- Gives a straight, firm seat to one of the two vertical rails on which a palletizer's arm rides.
- It joins a square steel column: 300 wide, 8 mm wall, corner radius 20, 2,455 high. Datum: the column's foot and centre line.
- Rail: 28 wide, 2,320 long, centred 1,245 above the foot and 103 from the centre line. It has 29 M8 screws at 80 pitch, which reach 11 mm below its underside.
- The rail's blocks run 6 mm above the rail's seat.
- Both rails must be parallel, and must not creep sideways when the arm swings.
- Pull at one block: up to 13 kN.
- 120 a year, two to a machine.

An 8 mm tube wall is too thin for 11 mm of thread and never straight enough for a profile rail. I weld on a flat bar and machine it there, so that both seats are milled in one setting after the welding has done its pulling.

The bar is S235, 50 wide and 2,380 long, which leaves 30 mm beyond each end of the rail. At 103 from the centre its outer edge comes to 128, just inside the flat that ends at 130 where the column's corner begins.

Milling leaves 12 mm under the rail, enough for the full screw, and a shoulder 3 mm high along the outer edge. The rail is pushed against that shoulder, which sets it straight and takes the outward side load instead of the screws. When the arm swings the other way, the other rail's shoulder takes it, since the arm rides on both. At 3 mm it stays 3 mm below the passing blocks. The M8 holes follow the rail's 80 mm pitch.

The model, in CadQuery:

```python
"""Lift pad. The origin is the middle of its back, 1,245 above the column's foot and 103 from its centre line; x runs along the column, y outward to the shoulder, z away from the wall."""

import cadquery as cq

# Rail
rail_w = 28
pitch = 80
screw = 8

# Pad
length = 2380
w = 50
seat = 12
shoulder = 3
offset = 0
rail_length = 2320


def rail_holes():
    count = rail_length // pitch
    return [pitch * (i - (count - 1) / 2) for i in range(count)]


low, high = offset - w / 2, offset + w / 2

bar = (
    cq.Workplane("YZ")
    .polyline([
        (low, 0),
        (high, 0),
        (high, seat + shoulder),
        (rail_w / 2, seat + shoulder),
        (rail_w / 2, seat),
        (low, seat),
    ])
    .close()
    .extrude(length / 2, both=True)
    .faces("<Z")
    .workplane(origin=(0, 0, 0))
    .pushPoints([(x, 0) for x in rail_holes()])
    .hole(screw)
)

result = bar
```
